This piston strikes a breaker's tool with up to 800 J. Stations run back from the tool's struck face at impact. The cylinder's bore is 75 mm up to 267, 84 mm up to 479 and 90 mm up to 544; seals for a 73 mm rod follow, the last ending at 586, with nitrogen behind them. Supply oil, up to 170 bar, enters at 288 to 316 and must lift the piston. Grooves in the 84 mm bore lie at 362 to 384 (pilot) and 399 to 422 (return). Supply must reach the pilot groove after a lift of about 70 mm. Pilot and return must be joined at impact, and still when the piston overruns forward by 25 mm. The rear chamber, at 482 to 544, drives the blow and must never open to return. The oil reaches 80 C.

The grooves fix the lengths. The front land starts at 292, so it meets the bore's step after 25 mm of overrun, and its chamfer uncovers the pilot groove after 69 mm of lift. A waist from 379 to 427 joins pilot and return at impact, and still laps the return groove by 3 mm at full overrun. The rear land, 28 mm long, leaves its bore after 51 mm of lift; by then the front land has closed the return groove. A 1 mm chamfer leads the rear land back in.

The tail ends at 615, which keeps it in the last seal at full overrun.

Nose and lands run 0.05 mm under their bores and hold back the supply oil by that gap alone, so they are ground to h5. Balancing grooves, six and two, even out the pressure round the lands. I turn the piston from 16MnCr5, carburise it for a hard skin on a tough core, and grind it. The shoulders' roots are rounded.

The part in CadQuery (millimetres):

```python
"""Piston."""

import cadquery as cq

FRONT_L = 446
CYL_L = 430
CYL_X = FRONT_L
BACK_X = FRONT_L + CYL_L
TOOL_L = 710
TOOL_OUT = 424
STRIKE_X = TOOL_L - TOOL_OUT
NOSE_D, LAND_D, WAIST_D, TAIL_D, RUN_PLAY = 75, 84, 77, 73, 0.05
OVERRUN = 25
SHOULDER_X = 132
LAND_1, WAIST_L, LAND_2, ROOT_R, SHOULDER_R = 87, 48, 28, 2, 1
BALANCE_R = 1
BALANCE_PITCH = 12
NOSE_L = CYL_X + SHOULDER_X - STRIKE_X  # the piston stands at the blow, its nose on the tool
PISTON_L = BACK_X + OVERRUN - STRIKE_X
NOSE, LAND, TAIL = NOSE_D - RUN_PLAY, LAND_D - RUN_PLAY, TAIL_D - RUN_PLAY
WAIST_X, LANDS_END = NOSE_L + LAND_1, NOSE_L + LAND_1 + WAIST_L + LAND_2
PISTON = [(0, NOSE - 4), (6, NOSE), (NOSE_L, NOSE), (NOSE_L, LAND - 2), (NOSE_L + 1, LAND), (LANDS_END, LAND),
          (LANDS_END, TAIL), (PISTON_L - 4, TAIL), (PISTON_L, TAIL - 3)]
LAND_LEAD = 1  # leads the rear land back into its bore
BALANCE_X = [start + length / 2 + (i - (count - 1) / 2) * BALANCE_PITCH
             for start, length, count in ((NOSE_L, LAND_1, 6), (LANDS_END - LAND_2, LAND_2, 2)) for i in range(count)]
X_AXIS = ((0, 0, 0), (1, 0, 0))


def turn(outline):
    """Revolves an outline about the x axis."""
    corners = [(outline[0][0], 0), *[(x, d / 2) for x, d in outline], (outline[-1][0], 0)]
    return cq.Workplane("XY").polyline(corners).close().revolve(360, *X_AXIS)


def groove(x, width, floor_d):
    """A ring that cuts a groove into the outside of a piece that lies along x."""
    return (cq.Workplane("XY").moveTo(x, floor_d / 2).rect(width, floor_d, centered=False)
            .revolve(360, *X_AXIS))


def circles_at(piece, x):
    """The round edges at a station, from the root outward."""
    edges = piece.edges("%CIRCLE").filter(lambda e: abs(e.Center().x - x) < 0.1).vals()
    return sorted(edges, key=lambda e: e.radius())


piston = turn(PISTON)
piston = piston.newObject([circles_at(piston, x)[0] for x in (NOSE_L, LANDS_END)]).fillet(SHOULDER_R)

piston = piston.cut(groove(WAIST_X, WAIST_L, WAIST_D))
piston = piston.newObject([circles_at(piston, x)[0] for x in (WAIST_X, WAIST_X + WAIST_L)]).fillet(ROOT_R)
piston = piston.newObject([circles_at(piston, WAIST_X + WAIST_L)[-1]]).chamfer(LAND_LEAD)

balancing_grooves = (
    cq.Workplane("XY")
    .pushPoints([(x, LAND / 2) for x in BALANCE_X])
    .circle(BALANCE_R)
    .revolve(360, *X_AXIS)
)
piston = piston.cut(balancing_grooves)

result = piston
```
